The fixed core of a tiny outrunner motor holds the stator and both shaft bushes. Heights are from its mounting face, on the motor's axis.

- It stands on a 1.5 mm plate and is held by three M1.4 × 3 screws from below, on a 6.6 mm circle. A 3 mm hole in the plate, on the axis, makes room for the lower bush's flange and the shaft's end.
- The stator, bore 2.84 mm, is glued on from height 2.8 to 8.8. Below it the coils leave 4.1 mm of free diameter.
- Two bronze bushes, 2.01 mm outside, press in 1.5 mm deep from both ends. Their flanges, 2.6 mm across, seat at heights 0 and 8.9.
- The rotor, 10.7 mm across, turns from height 2.4 upward.
- Three 0.6 mm leads pass out side by side under the rotor, between two screws, dipping from height 1.4 near the axis to about 0.9 at the rotor's edge.
- Loads are 0.55 N upward and 3.2 mN·m of torque.
- 12,000 are needed each year.

Both bushes must share one axis, so the tube, bore and stator shoulder are turned in a single chucking from 6061 bar. The bore is 2 mm to H6, which gives the bushes a light press that a thin tube can bear. The tube is 2.8 mm outside, with a 0.4 mm wall, and slides into the stator with room for glue. A 3.6 mm shoulder stops the stator at height 2.8 and stays inside the coils.

The foot is then faced, tapped and milled. It is 1.5 mm thick, which takes the screw's free length exactly: five turns at 0.3 mm pitch. Three lobes of 1.3 mm radius leave 0.6 mm of metal round each thread. Between them the outline dips to 2.2 mm from the axis, and the leads pass through one of these hollows. A full disc would foul them, since they run below the foot's top. The aluminium is left bare.

The model, in CadQuery:

```python
"""Motor base."""

import math
import cadquery as cq

FOOT_PCD, FOOT_SCREWS = 6.6, 3  # standard foot of 07xx motors, 3 x M1.4
FOOT_T, LOBE_R, FOOT_WAIST = 1.5, 1.3, 2.2
FOOT_M = 1.4
SHOULDER_D, TUBE_D, TUBE_BORE = 3.6, 2.8, 2
LEAD_IN = 0.1
STATOR_Z = 2.8
FLANGE_T = 0.3
WASHER_T = 0.4
CAN_H = 8
CAN_Z = 2.4
CAP_T = 0.8
CAP_Z = CAN_Z + CAN_H - CAP_T
TUBE_TOP = CAP_Z - WASHER_T - FLANGE_T


def polar(radius, angle):
    return radius * math.cos(math.radians(angle)), radius * math.sin(math.radians(angle))


FOOT_HOLES = [polar(FOOT_PCD / 2, 360 * k / FOOT_SCREWS) for k in range(FOOT_SCREWS)]


def foot_outline():
    """Three lobes round the screws, with hollow arcs between them for the leads."""
    half, reach, gap = 180 / FOOT_SCREWS, FOOT_PCD / 2, LOBE_R - FOOT_WAIST
    hollow_at = (reach**2 - gap**2) / (2 * gap + 2 * reach * math.cos(math.radians(half)))
    lobe = cq.Vector(reach, 0)
    touch = lobe + (cq.Vector(*polar(hollow_at, half)) - lobe).normalized() * LOBE_R
    spread = math.degrees(math.atan2(touch.y, touch.x))
    outline = cq.Workplane("XY").moveTo(*polar(touch.Length, -spread))
    for angle in (2 * half * k for k in range(FOOT_SCREWS)):
        outline = outline.threePointArc(polar(reach + LOBE_R, angle), polar(touch.Length, angle + spread))
        outline = outline.threePointArc(polar(FOOT_WAIST, angle + half), polar(touch.Length, angle + 2 * half - spread))
    return outline.close()


shoulder = cq.Workplane("XY").circle(SHOULDER_D / 2).extrude(STATOR_Z)
tube = cq.Workplane("XY").circle(TUBE_D / 2).extrude(TUBE_TOP).faces(">Z").edges().chamfer(LEAD_IN)

base = (
    foot_outline()
    .extrude(FOOT_T)
    .union(shoulder)
    .union(tube)
    .faces(">Z")
    .workplane(origin=(0, 0, 0))
    .hole(TUBE_BORE)
    .pushPoints(FOOT_HOLES)
    .hole(FOOT_M)
)

result = base
```
